Three conductors per meter base, 60,000 a year, each joining a meter jaw to its cable lug at 200 A.

Take the jaw's bolt as datum. The jaw's foot is 20 mm long and 16 wide, on one M5 bolt. The lug's centre is 39 further along and 12.2 aside: to the left on some poles, to the right on others. The lug's foot is 22 long and 15.5 wide, with two M5 bolts 12 apart in line. The insulating block underneath is flat, with openings for the heads of the jaw's and the lug's bolts, and offers two M5 fixings 34 apart, centred on the lug. Neighbouring jaws can be as close as 24.3 between centres, where their lugs lie to opposite sides, away from each other, and need at least 8 mm of air between their conductors. Tightening the cable puts 17 N·m on the lug, which must not reach the jaw. The box is outdoors, and the lug is tinned aluminium.

Since jaw, lug and block all meet it on flat faces, the strap is a flat blank of half-hard copper, 4 mm thick, pierced and parted in a die and then tinned to suit the aluminium lug. Being flat, it can be turned over, so one part serves left and right.

The stem is 16 wide: 64 mm², or 3.1 A/mm² at 200 A, and 8.3 mm clear of a neighbour. One side steps out square to the pad and the other follows later on a slant, so the strap is 28 wide at the first fixing hole, which doesn't pinch the current.

The pad is 48 long, enough for a fixing at each end of the lug with 4.25 mm of copper beyond the outer hole. The two fixings take the torque as 17 / 0.034 = 500 N each, before it can reach the jaw. All five holes are 5.5 mm, and the corners where the strap steps aside are rounded to 2 mm.

The part in OpenSCAD (millimetres):

```openscad
// Strap.

$fn = 96;

BOTH = [1, -1];
M5_CLEAR = 5.5;
BLADES = 73;  // ANSI C12.7 form 16S: upright blades 19 x 2.4
PITCH = BLADES / 3;
JAW_L = 20;
JAW_W = 16;
STRAP_T = 4;
PAD_L = 48;
ANCHORS = 34;
LUG_AT = 39;  // leaves 103 between the lug and the end of the box to bend the cable
LUG_BOLTS = 12;

eps = 0.01;

heel = -JAW_L / 2;
step = LUG_AT - PAD_L / 2;
kink = LUG_AT - ANCHORS / 2;
toe = LUG_AT + PAD_L / 2;
edge = JAW_W / 2;
aside = PITCH / 2;

// Rounds the outer and the inner corners.
module fillet(r) {
    offset(r = r) offset(delta = -r)
        offset(r = -r) offset(delta = r)
            children();
}

// A stem under the jaw and, half a pitch aside, a pad under the lug.
module strap_outline() {
    overrun = STRAP_T;  // the ends are cut off square, past their rounded corners
    intersection() {
        fillet(STRAP_T / 2)
            polygon([
                [heel - overrun, -edge], [kink, -edge],
                [kink + aside, aside - edge], [toe + overrun, aside - edge],
                [toe + overrun, aside + edge], [step, aside + edge],
                [step, edge], [heel - overrun, edge]
            ]);
        translate([heel, -edge - 1])
            square([toe - heel, aside + 2 * edge + 2]);
    }
}

strap_holes = concat(
    [[0, 0]],
    [for (apart = [LUG_BOLTS, ANCHORS], s = BOTH) [LUG_AT + s * apart / 2, PITCH / 2]]
);

difference() {
    linear_extrude(STRAP_T, center = true)
        strap_outline();
    for (at = strap_holes)
        translate(at)
            cylinder(h = STRAP_T + 2 * eps, r = M5_CLEAR / 2, center = true);
}
```
